A touch screen stands on a round post behind a conveyor. Two of these, one 50 mm above the other, hold the post to the conveyor's rear wall. That makes 50 a year.

Take the wall's face and the post's axis as datum. The post is a steel tube, 20 mm outside with 2 mm wall, upright, 26 mm from the face. For each holder the wall has two M6 threads at one height, 28 mm left and right of the axis.

A 30 N push on the screen, 458 mm above the lower holder, loads the upper one with 275 N away from the wall. The post must slide for setting its height, then hold without being marked.

To hold a thin tube without marking it, I close a bore round it instead of pressing a screw tip on it. The bore is 20.05 mm. A 3 mm slit runs from it to the rear end, and one M5 screw, 20 mm behind the post's axis, draws the jaws together. Slackened, it lets the post slide.

The foot is 72 mm wide and 13 mm thick, with plain holes for the two M6 screws. Each side of it carries half of 275 N at 12 mm from the neck. Over a section 20 × 13 mm that gives 3 MPa.

Beside the bore 6 mm of metal remains, and the jaws narrow to 24 mm behind it. The part is 20 mm high throughout, so one outline is milled from 6061-T6, then bored, slit and cross-drilled.

CAD program (build123d, mm):

```python
"""Post clamp. Slit, and drawn shut by the pinch screw.

Y runs to the rear from the middle of the conveyor: the wall's face lies at y = 80, and the post's axis at x = 0, y = 106. Z runs up from the clamp's mid-height.
"""

from typing import NamedTuple
from build123d import *

RIGHT = (1, 0, 0)
REAR = (0, 1, 0)
FRONT = (0, -1, 0)
UP = (0, 0, 1)
DOWN = (0, 0, -1)
CUT = Mode.SUBTRACT
PLATE = 8
INSIDE = 72  # from the middle of the conveyor to the inner face of its rear wall
OUTSIDE = INSIDE + PLATE
POST_Y = 106
POST_D = 20
SLIT = 3
PITCH = {3: 0.5, 4: 0.7, 5: 0.8, 6: 1, 8: 1.25, 10: 1.5}
CLEAR = {3: 3.4, 4: 4.5, 5: 5.5, 6: 6.6, 8: 9, 10: 11}
HEADS = {"Cap": {3: (5.5, 3, 2.5), 4: (7, 4, 3), 5: (8.5, 5, 4), 6: (10, 6, 5)},
         "Button": {3: (5.7, 1.65, 2), 4: (7.6, 2.2, 2.5), 5: (9.5, 2.75, 3), 6: (10.5, 3.3, 4)},
         "Sunk": {3: (6.72, 1.86, 2), 4: (8.96, 2.48, 2.5), 5: (11.2, 3.1, 3), 6: (13.44, 3.72, 4)},
         "Hex": {6: (10, 4, 10)}, "Set": {4: (4, 0, 2), 6: (6, 0, 3)}, "Thumb": {5: (20, 4, 0), 6: (24, 5, 0)}, "Star": {6: (30, 20, 0)}, "Wing": {6: (36, 30, 0)}}


class Screws(NamedTuple):
    """A pattern of like screws: the points under their heads and the way their shanks point."""
    kind: str
    d: int
    length: float
    way: tuple
    points: list
    black: bool = False

    def along(self, *xs):
        """The pattern at each of these stations."""
        return self._replace(points=[(x + dx, y, z) for dx in xs for x, y, z in self.points])

    def on(self, side):
        """A pattern of the front side (-1), as it is there or on the rear side (1)."""
        return self._replace(way=(self.way[0], -side * self.way[1], self.way[2]), points=[(x, -side * y, z) for x, y, z in self.points])

    def lifted(self, by):
        """The pattern with washers of this thickness under its heads."""
        return self._replace(points=[tuple(v - w * by for v, w in zip(p, self.way)) for p in self.points])

    def only(self, x0, x1):
        return self._replace(points=[p for p in self.points if x0 < p[0] < x1])


def grid(xs, ys, zs):
    """All points with these coordinates; each is a number or several."""
    xs, ys, zs = (v if isinstance(v, (tuple, list)) else (v,) for v in (xs, ys, zs))
    return [(x, y, z) for x in xs for y in ys for z in zs]


def pair(pitch, middle=0):
    return middle - pitch / 2, middle + pitch / 2


POST_CLAMP_SCREWS = Screws("Cap", 6, 20, FRONT, grid(pair(56), OUTSIDE + 13, 0))
PINCH_SCREW = Screws("Cap", 5, 25, RIGHT, [(-12, POST_Y + 20, 0)])
BASE = (Align.CENTER, Align.CENTER, Align.MIN)


def across(axis, at):
    """The sketch plane square to an axis. Its coordinates are y, z for X; x, z for Y; x, y for Z."""
    return {"X": Plane.YZ.offset(at), "Y": Plane.XZ.offset(-at), "Z": Plane.XY.offset(at)}[axis]


def pull(sketch, axis, a, b, mode=Mode.ADD):
    extrude(sketch.sketch, b - a, dir={"X": RIGHT, "Y": REAR, "Z": UP}[axis], mode=mode)


def prism(axis, a, b, corners, mode=Mode.ADD):
    """An outline extruded from a to b. A corner is (u, v) or (u, v, radius)."""
    with BuildSketch(across(axis, a)) as outline:
        Polygon(*[c[:2] for c in corners], align=None)
        for c in corners:
            if len(c) > 2 and c[2]:
                fillet(outline.vertices().sort_by_distance((*c[:2], 0))[0], c[2])
    pull(outline, axis, a, b, mode)


def rect(u0, u1, v0, v1, r=0):
    return [(u0, v0, r), (u1, v0, r), (u1, v1, r), (u0, v1, r)]


def mirrored(half):
    """An outline from its right half."""
    return [*half, *[(-c[0], *c[1:]) for c in reversed(half)]]


def block(xs, ys, zs, mode=Mode.ADD):
    prism("Z", *zs, rect(*sorted(xs), *sorted(ys)), mode)


def rod(at, way, d, length, mode=Mode.ADD):
    with Locations(Plane(at, z_dir=way)):
        Cylinder(d / 2, length, align=BASE, mode=mode)


def lathe(at, way, profile, mode=Mode.ADD):
    """A profile of (radius, height) revolved about the line through at along way."""
    out = Plane(at, z_dir=way).x_dir
    with BuildSketch(Plane(at, x_dir=out, z_dir=out.cross(Vector(way)))) as outline:
        Polygon(*profile, align=None)
    revolve(outline.sketch, Axis(at, way), mode=mode)


def bore(at, way, d, length):
    """A reamed or bored hole right through, with a lead-in."""
    lathe(at, way, [(0, 0), (d / 2 + 0.5, 0), (d / 2, 0.5), (d / 2, length), (0, length)], CUT)


def clearance(*patterns):
    for s in patterns:
        for p in s.points:
            rod(p, s.way, CLEAR[s.d], s.length, CUT)
            if s.kind == "Sunk":
                r = HEADS["Sunk"][s.d][0] / 2
                lathe(p, s.way, [(0, 0), (r, 0), (0, r)], CUT)


def tapped(*patterns, blind=False, spare=2):
    """Threads that run out through the piece, or end two pitches past the screws with the tap drill three pitches deeper."""
    for s in patterns:
        for p in s.points:
            start = Vector(p) - Vector(s.way) * spare
            rod(start, s.way, s.d, spare + s.length + (2 * PITCH[s.d] if blind else 6), CUT)
            if blind:
                rod(p, s.way, round(s.d - PITCH[s.d], 1), s.length + 5 * PITCH[s.d], CUT)


foot = POST_CLAMP_SCREWS.points[0][1]
with BuildPart() as clamp:
    prism("Z", *pair(20), mirrored([(36, OUTSIDE), (36, foot, 2), (16, foot, 6.5), (16, POST_Y + 8, 6), (12, POST_Y + 12, 6.5), (12, POST_Y + 27, 2)]))
    bore((0, POST_Y, 10), DOWN, POST_D + 0.05, 20)
    clearance(POST_CLAMP_SCREWS, PINCH_SCREW._replace(length=12))
    tapped(PINCH_SCREW)
    block(pair(SLIT), (POST_Y, POST_Y + 27), pair(20), CUT)

result = clamp.part
```
